This gear drives the hollow input of a robot's turntable reducer. The motor's 18-tooth pinion turns a 43-tooth idler, module 2.5, 20° spur, and the idler turns your gear. I need 5⅓ to 1 from motor to reducer, with the idler's axis 173.75 mm from yours.

Take the reducer's input face as zero, upwards positive. It is 150 mm across, with a 110 mm spigot 5 high and six M8 threads on a 130 circle. The idler's teeth run from 0 to 22. The frame's underside is at 26, and nothing may stand up to touch it. A fixed cable tube, 100 mm in diameter, passes through the middle.

Torque is 126 N m steady and 300 at peak, at up to 583 rpm, in oil. We build 800 robots a year, one gear each.

The ratio fixes the teeth: 18 × 5⅓ = 96. With the 43-tooth idler that gives 2.5 × (43 + 96) / 2 = 173.75 mm, so no profile shift is needed. The tips reach 245 mm.

At peak the teeth carry 300 / 0.12 = 2.5 kN. They are as wide as the idler's, 22 mm, and made of 16MnCr5: turned, hobbed and case-hardened, with the bore ground afterwards because it centres the gear on the spigot.

The 110 mm bore also leaves 5 mm all round the cable tube. Screw heads on top would reach 30 mm and hit the frame, so a 148 mm recess leaves a 13 mm floor for them. An M8 head is 8 high and ends at 21, below the gear's upper face. Six plain 9 mm holes go through that floor.

The model, in build123d:

```python
"""Centre gear."""

import math
from dataclasses import dataclass
from build123d import *

@dataclass
class Seat:
    """A milled round pocket or face from mouth to floor. core: the diameter that is open already; lead: its chamfer; fit: its wall locates something; ground: a wheel finishes it."""
    axis: str
    centre: tuple
    d: float
    mouth: float
    floor: float
    core: float = 0
    lead: float = 0
    fit: bool = False
    ground: bool = False


@dataclass
class Flat:
    """A face milled over a rectangle, from mouth to floor."""
    axis: str
    low: tuple
    high: tuple
    mouth: float
    floor: float


@dataclass
class Holes:
    """Drilled holes from mouth to floor. thread: how deep they are tapped; turns: copies, so many degrees about an axis; clamps: the fixture's screws go through them."""
    axis: str
    spots: list
    d: float
    mouth: float
    floor: float
    thread: float = 0
    pitch: float = 0
    ream: bool = False
    flat: bool = False
    turns: tuple = (0,)
    about: Axis = Axis.Z
    clamps: bool = False


@dataclass
class Keyseat:
    """A slot for a parallel key, between the ends of its straight flanks. corner: the radius of its corners, if its ends aren't round; lead: its chamfer."""
    axis: str
    ends: list
    wide: float
    mouth: float
    floor: float
    corner: float = None
    lead: float = 0


@dataclass
class Arcs:
    """Round-ended slots along a circle about the axis, each so many degrees to both sides of its angle."""
    axis: str
    radius: float
    angles: tuple
    swing: float
    wide: float
    mouth: float
    floor: float


@dataclass
class Bolts:
    """A set of cap screws: their heads bear at head, and their thread begins at joint."""
    axis: str
    spots: list
    size: int
    length: int
    head: float
    joint: float

    @property
    def out(self):
        return 1 if self.head > self.joint else -1

    def clear(self, sunk_from=None):
        holes = [Holes(self.axis, self.spots, CLEARANCE[self.size], self.head, self.joint - self.out)]
        if sunk_from is not None:
            holes.insert(0, Holes(self.axis, self.spots, COUNTERBORE[self.size], sunk_from, self.head, flat=True))
        return holes

    def tapped(self, through=0):
        """The threads for these screws. through: the thickness of a wall that they must run right through."""
        pitch = PITCH[self.size]
        return [tapped(self.axis, self.spots, self.size, self.joint, -self.out * math.ceil(max(self.length - abs(self.head - self.joint) + 1.6 * pitch, through + 2.5 * pitch)))]


def tapped(axis, spots, size, mouth, depth, pitch=0, turns=(0,)):
    """Blind threads; depth is signed along the axis, and the drill goes two pitches further."""
    return Holes(axis, spots, size, mouth, mouth + depth + math.copysign(2 * (pitch or PITCH[size]), depth), abs(depth), pitch, turns=turns)


def polar(radius, angle, centre=(0, 0)):
    return (centre[0] + radius * math.cos(math.radians(angle)), centre[1] + radius * math.sin(math.radians(angle)))


def ring(radius, count, start=0, centre=(0, 0)):
    return [polar(radius, start + 360 * k / count, centre) for k in range(count)]


def bearing_to(a, b):
    return math.degrees(math.atan2(b[1] - a[1], b[0] - a[0]))


def oblong(u0, u1, v0, v1, r=0):
    return [(u0, v0, r), (u1, v0, r), (u1, v1, r), (u0, v1, r)]


PITCH = {3: 0.5, 4: 0.7, 5: 0.8, 6: 1, 8: 1.25, 10: 1.5, 12: 1.75, 16: 2, 20: 2.5, 24: 3}
CLEARANCE = {3: 3.4, 4: 4.5, 5: 5.5, 6: 6.6, 8: 9, 10: 11, 12: 13.5, 16: 17.5}
COUNTERBORE = {6: 11, 8: 15, 10: 18, 12: 20, 16: 26}
PRESS = 0.05
TIGHT, SHANK_TIGHT = 0.02, 0.03  # interference of bearing rings, keyed hubs, dowels and small pinion shanks, and of the large pinions' shanks
PLAY = 0.04
DOWEL_PLAY = 0.03  # an oversize reamer, in the piece that lifts off its dowels
SHIM = 1  # the middle one of a graded set; it is picked to preload a pair of taper bearings, or to place a bevel gear
PINION_1, IDLER_1, CENTRE_1 = (2.5, 18, 0), (2.5, 43, 0), (2.5, 96, 0)
PINION_4, WHEEL_4, LAY_4, RIM_4 = (1.25, 13, 0.4), (1.25, 151, -0.4), (2.5, 14, 0.3), (2.5, 108, -0.3)
CROSS_5 = (2.5, 14, 0.3)
WHEEL_5 = (2.5, 66, -0.3)
LAY_5 = (3, 16, 0.3)
RIM_5 = (3, 64, -0.3)
SPLINES = {LAY_4: (37, 32), LAY_5: (50, 44)}  # a layshaft's teeth run on, turned down, as the spline of its wheel: over their tips, and the wheel's bore
BACKLASH = 0.08
WRIST_BACKLASH = 0.05
CLOSE_GEARS = (LAY_4, RIM_4, CROSS_5, WHEEL_5, LAY_5, RIM_5)


def backlash(size):
    return WRIST_BACKLASH if size in CLOSE_GEARS else BACKLASH


@dataclass(frozen=True)
class Motor:
    """A servo's frame: across flats and cut corners, length, flange (thickness, corner radius), pilot, screw circle and size, shaft (diameter, length, bore), air gap's diameter, pinion's key (wide, high, long, depth in the shank)."""
    flats: float
    diagonal: float
    length: float
    flange: tuple
    pilot: float
    circle: float
    screw: int
    shaft: tuple
    gap: float
    key: tuple

    @property
    def key_at(self):
        """From the shaft's end to the middle of the key."""
        return self.key[2] / 2 + 2

    @property
    def shank(self):
        """The diameter of a pinion where it sits in the shaft."""
        return self.shaft[2] + (SHANK_TIGHT if self.shaft[2] >= 20 else TIGHT)


LARGE = Motor(170, 164, 215, (16, 32), 130, 184, 10, (32, 45, 20), 96, (6, 6, 28, 3.5))
MEDIUM = Motor(120, 116, 240, (12, 24), 95, 132, 8, (28, 60, 14), 68, (5, 5, 22, 3))
GEAR_1_LOW = 342
GEAR_1_WIDE = 22
CENTRE_BOLTS = Bolts("Z", ring(65, 6), 8, 25, GEAR_1_LOW + 13, GEAR_1_LOW)
MOTOR_1_SEAT = 432
NEEDLE = (12, 19, 16)  # NK 12/16 in the cover carries the free end of pinion 4
RIM_5_FROM, RIM_5_WIDE = 110, 44  # flank pressure 1370 MPa at rated torque, with a load factor of 1.4
RIM_5_TO = RIM_5_FROM + RIM_5_WIDE
RIGHT_CEILING = -RIM_5_TO - 24  # inside the gear cover
CROSS_BEARING = 59  # from the bevel pair's apex to the back of the cross shaft's inner bearing
BEVEL_HUB = (19.5, CROSS_BEARING + 0.5)  # the end screw clamps the hub and that bearing's cone against the shaft's shoulder
TILT_HALF = 72
TILT_SEAT = 68
RIM_5_PIN, *RIM_5_SPOTS = ring(39, 12, 45)
RIM_5_BOLTS = Bolts("Y", RIM_5_SPOTS, 10, 65, -120, -TILT_SEAT)  # their friction holds 2950 N m
WAY = {"X": Vector(1, 0, 0), "Y": Vector(0, 1, 0), "Z": Vector(0, 0, 1)}


def point(axis, spot, level):
    u, v = spot[:2]
    return Vector({"X": (level, u, v), "Y": (u, level, v), "Z": (u, v, level)}[axis])


def facing(axis, spot, level, out=1, spin=0):
    """A place on an axis, with its Z along it (out = 1) or against it."""
    return Plane(point(axis, spot, level), point(axis, (1, 0), 0), WAY[axis] * out).location * Rot(0, 0, spin)


def loop(points, radii):
    """A closed wire through points, with its corners rounded."""
    ends = []
    for k, (p, r) in enumerate(zip(points, radii)):
        a, b = (points[k - 1] - p).normalized(), (points[(k + 1) % len(points)] - p).normalized()
        half = math.radians(a.get_angle(b)) / 2
        ends.append((p + a * (r / math.tan(half)), p + (a + b).normalized() * (r / math.sin(half) - r), p + b * (r / math.tan(half))) if r else (p, None, p))
    edges = []
    for (first, middle, last), following in zip(ends, ends[1:] + ends[:1]):
        if middle is not None:
            edges.append(Edge.make_three_point_arc(first, middle, last))
        edges.append(Edge.make_line(last, following[0]))
    return Wire(edges)


def outline(axis, corners, level):
    return loop([point(axis, c, level) for c in corners], [c[2] if len(c) > 2 else 0 for c in corners])


def extruded(axis, corners, start, end):
    return Solid.extrude(Face(outline(axis, corners, start)), WAY[axis] * (end - start))


def revolved(axis, profile, centre=(0, 0)):
    section = loop([point(axis, (centre[0], centre[1] - c[0]), c[1]) for c in profile], [c[2] if len(c) > 2 else 0 for c in profile])
    return Solid.revolve(Face(section), 360, Axis(point(axis, centre, 0), WAY[axis]))


def keyseat_room(cut):
    """What the cutter takes for a slot that opens along its axis."""
    a, b = cut.ends
    with BuildPart() as room:
        with BuildSketch(Plane(facing(cut.axis, ((a[0] + b[0]) / 2, (a[1] + b[1]) / 2), cut.mouth - cut.lead))) as slot:
            SlotCenterToCenter(math.dist(a, b), cut.wide, rotation=bearing_to(a, b))
        extrude(slot.sketch, cut.floor - cut.mouth + cut.lead)
        extrude(slot.sketch, cut.lead, taper=-45)
    return room.part


def arc_rooms(cut):
    with BuildPart() as rooms:
        with BuildSketch(Plane(facing(cut.axis, (0, 0), cut.mouth))) as slots:
            for angle in cut.angles:
                SlotArc(Edge.make_three_point_arc(*(polar(cut.radius, angle + s * cut.swing) for s in (-1, 0, 1))), cut.wide)
        extrude(slots.sketch, cut.floor - cut.mouth, dir=WAY[cut.axis])
    return rooms.solids()


def removed_by(cuts):
    """The solids that a list of cuts takes away."""
    solids = []
    for cut in cuts:
        down = 1 if cut.floor > cut.mouth else -1
        if isinstance(cut, Flat):
            solids.append(extruded(cut.axis, oblong(cut.low[0], cut.high[0], cut.low[1], cut.high[1]), cut.mouth, cut.floor))
        elif isinstance(cut, Keyseat):
            solids.append(keyseat_room(cut))
        elif isinstance(cut, Arcs):
            solids += arc_rooms(cut)
        elif isinstance(cut, Seat):
            r = cut.d / 2
            mouth = [(r + cut.lead, cut.mouth), (r, cut.mouth + down * cut.lead)] if cut.lead else [(r, cut.mouth)]
            solids.append(revolved(cut.axis, [(0, cut.mouth), *mouth, (r, cut.floor), (0, cut.floor)], cut.centre))
        else:
            r = tap_drill(cut) / 2 if cut.thread else cut.d / 2
            thread = [(cut.d / 2, cut.mouth + down * cut.thread), (r, cut.mouth + down * cut.thread)] if cut.thread else []
            tip = 0 if cut.flat else r / math.tan(math.radians(59))
            profile = [(0, cut.mouth), (cut.d / 2, cut.mouth), *thread, (r, cut.floor), (0, cut.floor + down * tip)]
            solids += [revolved(cut.axis, profile, spot).rotate(cut.about, turn) for spot in cut.spots for turn in cut.turns]
    return solids


def tap_drill(holes):
    d = holes.d - (holes.pitch or PITCH[holes.d])
    return round(d + 0.01, 1) if d < 13 else round(d * 2) / 2


@dataclass
class Turned:
    """A round piece: its outside and its bore as (radius, level), both with the level rising."""
    axis: str
    outside: list
    bore: list = None

    def solid(self):
        return revolved(self.axis, self.outside + (self.bore or [(0, self.outside[0][1]), (0, self.outside[-1][1])])[::-1])


def stepped(steps, end, lead=0.5, bore=False):
    """The profile of diameters that each begin at a level, with every proud edge chamfered."""
    side, points = -1 if bore else 1, []
    for k, (d, start) in enumerate(steps):
        stop = steps[k + 1][1] if k + 1 < len(steps) else end
        first, last = (d > 0 and (not 0 <= n < len(steps) or side * (d - steps[n][0]) > 3 * lead) for n in (k - 1, k + 1))
        points += [(d / 2 - side * lead, start), (d / 2, start + lead)] if first else [(d / 2, start)]
        points += [(d / 2, stop - lead), (d / 2 - side * lead, stop)] if last else [(d / 2, stop)]
    return points


def bored(steps, end, lead=0.5):
    return stepped(steps, end, lead, bore=True)


SHAFT_KEY, GEAR_KEY = (32, 18, 28, 11), (8, 7, 32, 4)  # DIN 6885, forms B and A: wide, high, long, depth in the shaft
GEAR_KEY_AT = 39


@dataclass
class Gear:
    """Its size, the blank about Z and the span of the teeth; two keyways (key, bore), a keyseat (key, shaft, level) toward +X, or the teeth that its bore is splined for."""
    size: tuple
    blank: Turned
    span: tuple
    keyway: tuple = None
    keyseat: tuple = None
    spline: tuple = None
    cuts: tuple = ()


def tip(size):
    return size[0] * (size[1] + 2 + 2 * size[2])


def flank_angle(module, teeth, shift, radius, thinned):
    """Half the angle that a 20 degree involute tooth covers at this radius."""
    pressure = math.radians(20)
    lean = math.acos(min(1, module * teeth / 2 * math.cos(pressure) / radius))
    return math.degrees((math.pi / 2 + 2 * shift * math.tan(pressure) - thinned / module) / teeth + math.tan(pressure) - pressure - math.tan(lean) + lean)


def tooth_outline(module, teeth, shift, level):
    root, top = module * (teeth / 2 + shift - 1.25), module * (teeth / 2 + shift + 1.05)
    foot, steps = max(root, module * teeth / 2 * math.cos(math.radians(20))), 4 if teeth < 20 else 2
    flank = [(r, flank_angle(module, teeth, shift, r, backlash((module, teeth, shift)))) for r in (foot + (top - foot) * n / steps for n in range(steps + 1))]
    lines = []
    for k in range(teeth):
        middle = 360 * k / teeth
        rise, fall = ([point("Z", polar(r, middle + s * a), level) for r, a in flank] for s in (-1, 1))
        first, last, following = (point("Z", polar(root, middle + a), level) for a in (-flank[0][1], flank[0][1], 360 / teeth - flank[0][1]))
        lines += [Edge.make_three_point_arc(*side[n:n + 3]) for side in (rise, fall) for n in range(0, steps, 2)]
        lines += [Edge.make_line(rise[-1], fall[-1]), Edge.make_line(last, following)]
        if foot > root:
            lines += [Edge.make_line(first, rise[0]), Edge.make_line(fall[0], last)]
    return Wire(lines)


def spline_broach(size):
    """The corners of the broach for a bore that fits these teeth without play."""
    top, bore = (d / 2 for d in SPLINES[size])
    flank = [(r, flank_angle(*size, r, backlash(size) - TIGHT)) for r in (bore - 0.15, bore + 0.9, top - 0.9, top)]
    corners = [(r, -angle) for r, angle in flank] + [(top, 0)] + flank[::-1]
    return [polar(r, 360 * k / size[1] + angle) for k in range(size[1]) for r, angle in corners]


def key_in(key, shaft, level):
    """A DIN 6885 A key as it lies in a shaft about Z, toward +X."""
    wide, high, long, deep = key
    with BuildPart() as part:
        with BuildSketch(Plane.YZ.offset(shaft / 2 - deep)):
            with Locations((0, level)):
                SlotOverall(long, wide, rotation=90)
        extrude(amount=high)
    return part.part


def keyway_top(key, bore):
    return bore / 2 + key[1] - key[3] + 0.3


def splined_wheel(size, spline):
    return Gear(size, Turned("Z", stepped([(SPLINES[spline][0] + 16, 0), (tip(size), 2)], 20), bored([(SPLINES[spline][1], 0)], 20)), (2, 20), spline=spline)


def layshaft(size, wide):
    return Gear(size, Turned("Z", stepped([(25 + TIGHT, -15), (30, 0), (tip(size), 2), (SPLINES[size][0] + PRESS, 2 + wide), (30, 23 + wide), (25 + TIGHT, 25 + wide)], 40 + wide)), (2, 23 + wide),
                cuts=[Holes("Z", [(0, 0)], 12, -15, 41 + wide)])  # the setting bar passes through


PINION_1_NECK = MOTOR_1_SEAT - LARGE.shaft[1] - GEAR_1_LOW
GEARS = {
    "Pinion 1": Gear(PINION_1, Turned("Z", stepped([(tip(PINION_1), 0), (32, GEAR_1_WIDE), (LARGE.shank, PINION_1_NECK)], 78)), (0, GEAR_1_WIDE),
                     keyseat=(LARGE.key, LARGE.shaft[2], PINION_1_NECK + LARGE.key_at)),
    "Idler gear": Gear(IDLER_1, Turned("Z", stepped([(tip(IDLER_1), 0), (62, GEAR_1_WIDE)], 24.5), bored([(52 - TIGHT / 2, 0), (46, GEAR_1_WIDE)], 24.5)), (0, GEAR_1_WIDE)),  # it hangs on its bearing by the lip
    "Centre gear": Gear(CENTRE_1, Turned("Z", stepped([(tip(CENTRE_1), 0)], GEAR_1_WIDE), bored([(110, 0), (148, 13)], GEAR_1_WIDE)), (0, GEAR_1_WIDE), cuts=Bolts("Z", CENTRE_BOLTS.spots, 8, 25, 13, 0).clear()),
    "Pinion 4": Gear(PINION_4, Turned("Z", stepped([(MEDIUM.shank, -28), (tip(PINION_4), 0), (NEEDLE[0], 21)], 38.5, 0.8)), (0, 21), keyseat=(MEDIUM.key, MEDIUM.shaft[2], -MEDIUM.key_at)),
    "Gear wheel 4": splined_wheel(WHEEL_4, LAY_4),
    "Layshaft 4": layshaft(LAY_4, 38),
    "Tube gear": Gear(RIM_4, Turned("Z", stepped([(158, 0), (tip(RIM_4), 12)], 48), bored([(120, 0), (230, 29)], 48)), (12, 48), keyway=(SHAFT_KEY, 120)),
    "Cross shaft": Gear(CROSS_5, Turned("Z", stepped([(24 + TIGHT, BEVEL_HUB[0] + 1.5), (25 + TIGHT, BEVEL_HUB[1] + 0.5), (30, CROSS_BEARING + 15), (tip(CROSS_5), RIM_5_TO + 2), (30, RIM_5_TO + 22), (25 + TIGHT, -RIGHT_CEILING)], 15 - RIGHT_CEILING)),
                        (RIM_5_TO + 2, RIM_5_TO + 22), keyseat=(GEAR_KEY, 24, GEAR_KEY_AT), cuts=[tapped("Z", [(0, 0)], 8, BEVEL_HUB[0] + 1.5, 17)]),
    "Gear wheel 5": splined_wheel(WHEEL_5, LAY_5),
    "Layshaft 5": layshaft(LAY_5, RIM_5_WIDE + 2),
    "Tilt gear": Gear(RIM_5, Turned("Z", stepped([(100 - PLAY, TILT_SEAT), (100 + TIGHT, TILT_HALF + 1), (118, 107 + SHIM), (tip(RIM_5), RIM_5_FROM)], RIM_5_TO), bored([(0, TILT_SEAT), (100, -RIM_5_BOLTS.head)], RIM_5_TO)),
                      (RIM_5_FROM, RIM_5_TO), cuts=[*Bolts("Z", RIM_5_BOLTS.spots, 10, 65, -RIM_5_BOLTS.head, TILT_SEAT).clear(), Holes("Z", [RIM_5_PIN], 12 + DOWEL_PLAY, TILT_SEAT, 2 - RIM_5_BOLTS.head, ream=True)]),
}
gear = GEARS["Centre gear"]

low, high = gear.span
gaps = Face(Wire.make_circle(tip(gear.size) / 2 + 2, Plane.XY.offset(low)), [tooth_outline(*gear.size, low)])
with BuildPart() as piece:
    add(gear.blank.solid())
    if gear.cuts:
        add(removed_by(gear.cuts), mode=Mode.SUBTRACT)
    if gear.keyway:
        Box(2 * keyway_top(*gear.keyway), gear.keyway[0][0], 4 * high, mode=Mode.SUBTRACT)
    if gear.spline:
        add(extruded("Z", spline_broach(gear.spline), low - 30, high + 30), mode=Mode.SUBTRACT)
    if gear.keyseat:
        add(key_in(*gear.keyseat), mode=Mode.SUBTRACT)
    extrude(gaps, high - low, dir=(0, 0, 1), mode=Mode.SUBTRACT)

result = piece.part
```
